Two of these cores sit end to end on an alternator's shaft, each 52.5 mm long with one row of 12 magnets, and the two rows must stand 1.67° apart to smooth the torque. The shaft's seat is 38.04 mm across, with a 10 mm wide key whose top lies 22 mm from the axis and whose straight sides reach at least 25 mm into each core; the magnets are arcs of 28°, 5 mm thick, with an inner radius of 34.1 mm, glued on and needing even spacing. Each core passes on up to 35 N m, 6,000 are needed a year, and the 80 mm discs of 0.5 mm electrical steel that fall out of the stator's bore are free to use.

The core is stamped from the stator's 80 mm bore discs, which cost nothing more, and interlocked into a 52.5 mm stack.

It is 68 mm across, leaving 0.1 mm for glue under the magnets. Twelve ribs, 0.9 mm wide and 1.5 high, stand in the gaps between them. Neighbouring magnets are 1.19 mm apart at their inner edges, so each has about 0.15 mm of play on either side and spaces itself. Over the ribs the core is 71 mm, well inside the disc.

The stagger needs no second tool. The keyway lies 0.83° off a pole's middle, so a core turned over shifts its row by twice that, 1.67°.

The 38 mm bore presses onto the shaft by 0.04 mm. If the key alone took 35 N m, its flank would see 35,000/20.5/(3 × 25) = 23 MPa. The keyway reaches 22.3 mm from the axis, clear of the key's top.

The part in build123d (millimetres):

```python
"""Rotor core. Ribs space the magnets. The keyway lies half the stagger off a magnet's middle, and one core goes on turned over."""

from math import lcm
from build123d import *

BREAK = 0.5
SLOTS = 27
STACK_L = 105
POLES = 12
ROWS = 2
STAGGER = 360 / lcm(SLOTS, POLES) / ROWS
CORE_D = 68
CORE_BORE = 38
POLE_RIB_W = 0.9
POLE_RIB_H = 1.5
KEY_W = 10
KEY_HUB_DEPTH = 3.3
CORE_L = STACK_L / ROWS
stock = 0

with BuildPart() as core:
    with BuildSketch():
        Circle(CORE_D / 2)
        with PolarLocations(CORE_D / 2, POLES, 180 / POLES + STAGGER / 2):
            RectangleRounded(2 * POLE_RIB_H, POLE_RIB_W, POLE_RIB_W / 3)
        Circle(CORE_BORE / 2 - stock, mode=Mode.SUBTRACT)
        RectangleRounded(CORE_BORE / 2 + KEY_HUB_DEPTH, KEY_W, BREAK / 2, align=(Align.MIN, Align.CENTER), mode=Mode.SUBTRACT)
    extrude(amount=CORE_L / 2, both=True)

result = core.part
```
